In each pod of a toy quadcopter one piece must hold a motor and a rotor shaft's bearings so that a module 0.3 gear pair stays in mesh at 11.7 mm centres. Take the pod's floor as zero height and the rotor axis as centre. Two bronze bushes, 4 mm across and 2 mm long, go on that axis, the lower one's underside at -1.4 mm and the upper one's top at 14.2 mm. The motor, 7 x 20 mm, stands shaft down with its end at -0.6 mm; its pinion, 4.1 mm across, is already on, and its leads leave from the top. The floor has a 21.46 mm opening round the rotor axis that runs on round the pinion, and 1.4 mm deep recesses of 9 mm under the motor and 3 mm at 16.9 mm inboard, where a 1.4 mm screw comes up. The upper shell presses down level with the upper bush's top, in a 5.7 mm socket with a 5.1 mm hole in its end. Rotor torque peaks at 10 mN·m; 400,000 a year.

Both axes lie in one moulding, so the centre distance doesn't depend on how the shells fit. Acetal suits it: it takes up little water, so the distance hardly changes.

- **Motor:** a closed sleeve, 8.6 mm outside and 6.88 mm at the grip, presses on about 8 mm of the can. The notch for the leads starts above that. A 4.6 mm hole in its floor lets the pinion through.
- **Bushes:** 3.9 mm seats at the two ends of a tube, 13.6 mm apart between centres. The tube is moulded 0.05 mm under size at the top, since the pressed bush widens it.
- **Pod:** a 0.8 mm plate sits on the floor, and a ring 1.2 mm deep centres it in the opening with 0.05 mm of play. It is cut away towards the pinion.
- **Screw:** a boss inboard of the motor takes it and draws the plate down.

A thin web ties tube to sleeve.

CAD program (build123d, mm):

```python
"""Drive carrier. The rotor axis is z, and the motor lies toward -x, inboard. Heights are from the seam between the shells: the pod's floor, the brief's zero, is at PLATE_Z = -4.6. POD_FLOOR is the pod's underside."""

import math
from build123d import *

THIN_WALL = 0.9
DRAFT = 1
GRIP = 2.5
FORK_GAP = 1.1
POD_R = 13.2
SMALL_SCREW = dict(d=1.4, head=2.7, high=1.16, pilot=1.1, clear=1.6, boss=3.0, bore=3.0)
PILOT_DEPTH = 4.5
MODULE = 0.3
PINION_TEETH = 11
GEAR_TEETH = 67
CENTRES = MODULE * (PINION_TEETH + GEAR_TEETH) / 2
MOTOR_D = 7
MOTOR_L = 20
MOTOR_Z = -5.2
MOTOR_PRESS = 0.12
GEAR_Z = -10
GEAR_HUB_L = 3.9
BUSH_D = 4
BUSH_L = 2
BUSH_PRESS = 0.1
END_FLOAT = 0.1  # between the gear's hub and the lower bush
TUBE_Z, TUBE_TOP, TUBE_D, TUBE_BORE = GEAR_Z + GEAR_HUB_L + END_FLOAT, 9.6, 5.6, 3
PLATE_Z, PLATE_T, PLATE_R, SPIGOT_H, SPIGOT_PLAY = -4.6, 0.8, 11.1, 1.2, 0.05
SLEEVE_D, SLEEVE_TOP, SLEEVE_FOOT, SLEEVE_NOTCH, PINION_PASS = 8.6, 5.5, -6, 3.2, 4.6  # the motor's wires lie in the notch
PLATE_FLAT = 10.7  # sinks the gate on one side of the plate
TAIL_D = 2.8  # the carrier's boss for the screw from below
COVER_Z = -11.7
COVER_H = 4.1
COVER_R = 11.7
POD_FLOOR = COVER_Z + COVER_H
INNER_EAR = -16.9
UP = (Align.CENTER, Align.CENTER, Align.MIN)
DOWN = (Align.CENTER, Align.CENTER, Align.MAX)


def polar(r, angle):
    return r * math.cos(math.radians(angle)), r * math.sin(math.radians(angle))


def post(d, z0, z1, draft=DRAFT):
    """A round boss or hole from z0, where it is d across, widening by its draft toward z1."""
    far = d + 2 * abs(z1 - z0) * math.tan(math.radians(draft))
    with BuildPart() as part:
        with Locations((0, 0, min(z0, z1))):
            if draft:
                Cone(*((d / 2, far / 2) if z0 < z1 else (far / 2, d / 2)), abs(z1 - z0), align=UP)
            else:
                Cylinder(d / 2, abs(z1 - z0), align=UP)
    return part.part


def pilot(size, mouth, depth):
    """The cored hole for a tapping screw, from its mouth to that depth above (or below, if negative)."""
    return post(size["pilot"] - 0.05, mouth + depth, mouth - math.copysign(0.3, depth), 0.6)


def seat(d, floor, mouth):
    """A bore that grips near its floor, and has draft from there to its mouth."""
    knee = floor + math.copysign(GRIP, mouth - floor)
    return post(d, floor, knee, 0) + post(d, knee, mouth, 0.6)


def slab(x0, x1, y0, y1, z0, z1, draft=0):
    """A rib, tab or pocket of that plan at z0, widening by its draft toward z1."""
    grow = 2 * abs(z1 - z0) * math.tan(math.radians(draft))
    with BuildPart() as part:
        for z, more in ((z0, 0), (z1, grow)):
            with BuildSketch(Plane.XY.offset(z)):
                with Locations(((x0 + x1) / 2, (y0 + y1) / 2)):
                    Rectangle(abs(x1 - x0) + more, abs(y1 - y0) + more)
            if not draft:
                extrude(amount=z1 - z0)
                break
        else:
            loft(ruled=True)
    return part.part


def teardrop(r, nose_r):
    """The outline round the main gear and the pinion, about the rotor axis."""
    lean = math.degrees(math.acos((r - nose_r) / CENTRES))
    (a, b), (c, d) = polar(r, 180 - lean), polar(nose_r, 180 - lean)
    with BuildSketch() as outline:
        with BuildLine():
            ThreePointArc((a, b), (r, 0), (a, -b))
            Line((a, -b), (c - CENTRES, -d))
            ThreePointArc((c - CENTRES, -d), (-CENTRES - nose_r, 0), (c - CENTRES, d))
            Line((c - CENTRES, d), (a, b))
        make_face()
    return outline.sketch


def drop(r, nose_r, z0, z1, taper=0):
    with BuildPart() as part:
        for z, less in ((z0, 0), (z1, abs(z1 - z0) * math.tan(math.radians(taper)))):
            with BuildSketch(Plane.XY.offset(z)):
                add(teardrop(r - less, nose_r - less))
        loft(ruled=True)
    return part.part


opening = COVER_R - THIN_WALL - (PLATE_Z - POD_FLOOR + 1) * math.tan(math.radians(DRAFT))
with BuildPart() as carrier:
    add(post(2 * (opening - SPIGOT_PLAY), PLATE_Z, PLATE_Z - SPIGOT_H, 0))  # centres the gear in the pod
    chamfer(carrier.faces().sort_by(Axis.Z)[0].edges(), 0.3)
    add(post(2 * (opening - SPIGOT_PLAY - PLATE_T), PLATE_Z, PLATE_Z - SPIGOT_H), mode=Mode.SUBTRACT)
    add(slab(-2 * CENTRES, -0.6 * opening, -CENTRES, CENTRES, PLATE_Z, PLATE_Z - SPIGOT_H), mode=Mode.SUBTRACT)
    add(drop(PLATE_R, SLEEVE_D / 2 - 0.2, PLATE_Z, PLATE_Z + PLATE_T))
    add(slab(-PLATE_R, PLATE_R, PLATE_FLAT, POD_R, PLATE_Z, PLATE_Z + PLATE_T), mode=Mode.SUBTRACT)
    add(post(TUBE_D - BUSH_PRESS / 2, TUBE_TOP, PLATE_Z, 0.6))  # the pressed bush widens it
    add(post(TUBE_D + 0.2, TUBE_Z, PLATE_Z))
    add(slab(-CENTRES + MOTOR_D / 2, -TUBE_D / 2 + 0.5, -0.35, 0.35, SLEEVE_TOP, PLATE_Z, 0.6))
    with Locations((INNER_EAR, 0)):  # the screw from below draws the carrier down on the pod's floor
        add(post(TAIL_D, PLATE_Z, SLEEVE_FOOT + PILOT_DEPTH + THIN_WALL, -0.6))
        add(post(TAIL_D, PLATE_Z, SLEEVE_FOOT, 0))
    with Locations((-CENTRES, 0)):
        add(post(SLEEVE_D, SLEEVE_TOP, PLATE_Z, 0.6))
        add(post(SLEEVE_D, SLEEVE_FOOT, PLATE_Z, 0))
        add(seat(MOTOR_D - MOTOR_PRESS, MOTOR_Z, SLEEVE_TOP), mode=Mode.SUBTRACT)
    with Locations((INNER_EAR, 0)):
        add(pilot(SMALL_SCREW, SLEEVE_FOOT, PILOT_DEPTH), mode=Mode.SUBTRACT)
    with Locations((-CENTRES, 0, SLEEVE_TOP)):
        Cone(MOTOR_D / 2 - 0.1, MOTOR_D / 2 + 0.2, 0.6, align=DOWN, mode=Mode.SUBTRACT)
        Hole(PINION_PASS / 2, MOTOR_L)
    add(slab(-CENTRES - SLEEVE_D, -CENTRES, -FORK_GAP / 2, FORK_GAP / 2, SLEEVE_NOTCH, SLEEVE_TOP + 1, DRAFT), mode=Mode.SUBTRACT)
    with Locations((0, 0, TUBE_TOP), Location((0, 0, TUBE_Z), (180, 0, 0))):
        CounterSinkHole((BUSH_D - BUSH_PRESS) / 2, BUSH_D / 2 + 0.2, BUSH_L, 60)
    add(post(TUBE_BORE, TUBE_Z + BUSH_L, TUBE_TOP, 0.6), mode=Mode.SUBTRACT)

result = carrier.part
```
